To free a valve by hand, the user pulls a ring that draws a small gear out of mesh. This part joins the ring to the gear, and is also the gear's axle.

Measure from the face of the inner steel plate, outward. A fixed 3 mm dowel stands 12 mm out of the plate on the pin's axis. The gear has a 5 mm bore and lies from 1.1 to 6.6 mm. A bush of 5 mm bore guides the pin from 20 to 28 mm. The ring is of 1.4 mm wire and must hang free outside the bush. A spring pushes the gear toward the plate.

Travel is 7 mm, with a pull of up to 20 N. In mesh, the gear loads the pin sideways with up to 720 N. The pin must stay guided at both ends throughout. Damp indoor air. 100,000 a year.

Side load sets the section, not the 20 N pull. The shank is 4.9 mm, for the 5 mm gear and bush. Its inner end is bored 3.1 mm, 12.5 mm deep, and slides on the dowel. At full pull 5 mm of dowel is still inside.

Held by the dowel at one end and the bush at the other, the hollow section sees about 720 x 3.55 x 16.15 / 19.7 = 2,100 N mm. Over 9.7 mm³ that is 216 MPa, which suits 23MnB4.

A collar 8 mm across and 1.1 mm thick lifts the gear and rests on the plate. Upsetting it in one blow avoids turning the whole pin down from 8 mm bar. The bore and a 2.2 mm cross hole are then drilled in a jig. The hole lies 31 mm out, so the ring clears the bush. Tumbling takes off the burrs, and nickel protects the exposed end.

CAD program (OpenSCAD, mm):

```openscad
// Clutch pin. z points outward, and the inner plate's face lies at z = -10.

$fn = 96;

FLANGE_T = 1;
END_PLAY = 0.1;
SECTOR_DEPTH = 2.9;
SECTOR_W = 6;
GEAR_END = SECTOR_DEPTH + SECTOR_W;
PLATE_DEPTH = GEAR_END + END_PLAY + FLANGE_T;
LEAD_IN = 0.3;
CLUTCH_PIN_D = 4.9;
CLUTCH_TIP = 24;
RING_Z = 21;
RING_HOLE = 2.2;
COLLAR_D = 8;
DOWEL_BORE = 3.1;
DOWEL_BORE_L = 12.5;
eps = 0.01;

module clutch_pin_profile() {
    r = CLUTCH_PIN_D / 2;
    collar = COLLAR_D / 2;
    polygon([
        [0, -PLATE_DEPTH],
        [collar, -PLATE_DEPTH],
        [collar, -GEAR_END],
        [r, -GEAR_END],
        [r, CLUTCH_TIP - 0.5],
        [r - 0.5, CLUTCH_TIP],
        [0, CLUTCH_TIP]
    ]);
}

module drilled() {
    bore = DOWEL_BORE / 2;
    end = DOWEL_BORE_L - PLATE_DEPTH;
    polygon([
        [0, -PLATE_DEPTH - eps],
        [bore + LEAD_IN, -PLATE_DEPTH - eps],
        [bore + LEAD_IN, -PLATE_DEPTH],
        [bore, LEAD_IN - PLATE_DEPTH],
        [bore, end],
        [0, end + 0.6 * bore]
    ]);
}

difference() {
    rotate_extrude() clutch_pin_profile();
    rotate_extrude() drilled();
    translate([0, 0, RING_Z])
        rotate([0, 90, 0])
            cylinder(h = 2 * CLUTCH_PIN_D, d = RING_HOLE, center = true);
}
```
